Two angular contact ball bearings, 75 x 95 x 10 mm, carry the hollow spindle of a robot's forearm. Their inner rings sit on a 75 mm journal with 22 mm between their facing ends, and this part keeps them apart. A nut clamps rings and part together against a shoulder; allow 20 kN. A fixed sleeve with an 89 mm bore holds the outer rings apart, and the difference in length between the two parts sets the preload, so the length must be adjustable to a measured stack. The inner rings' end faces reach out to about 81.4 mm. The spindle turns at up to 430 degrees a second in oil. One goes into each of 400 robots a year.

A plain ring does this, provided that its ends are flat, parallel and of the right length. It is turned from C45, and its ends are ground to the stack measured for each robot, nominally 22 mm. The nut's force then passes from ring to ring through steel and does not load the balls.

The bore is 75.1 mm, so the ring slides over the journal without a press and its ends settle squarely on the bearings. The outside is 81 mm, just under the inner rings' faces, which uses nearly all their width. The fixed sleeve stays 4 mm away all round.

Inside its broken edges each end keeps 576 mm², so 20 kN presses it with 35 MPa. That is low enough to leave the steel unhardened. All edges are broken by 0.3 mm so that no burr tilts a bearing. Oil protects it, and it needs no coating.

The part in CadQuery (millimetres):

```python
"""Spindle spacer."""

import cadquery as cq

BEARINGS = {"686": (6, 13, 5), "698": (8, 19, 6), "6813": (65, 85, 10), "7900": (10, 22, 6), "7200B": (10, 30, 9), "71815": (75, 95, 10), "32005": (25, 47, 15)}
J4_BEARINGS = (140, 172)


def sleeve(bore, outside, length, lead):
    """A ring with its four edges broken."""
    return (
        cq.Workplane("XY")
        .circle(outside / 2)
        .circle(bore / 2)
        .extrude(length)
        .faces("|Z")
        .edges()
        .chamfer(lead)
    )


J4_BEARING = BEARINGS["71815"]

spacer = sleeve(75.1, 81, J4_BEARINGS[1] - J4_BEARINGS[0] - J4_BEARING[2], 0.3)

result = spacer
```
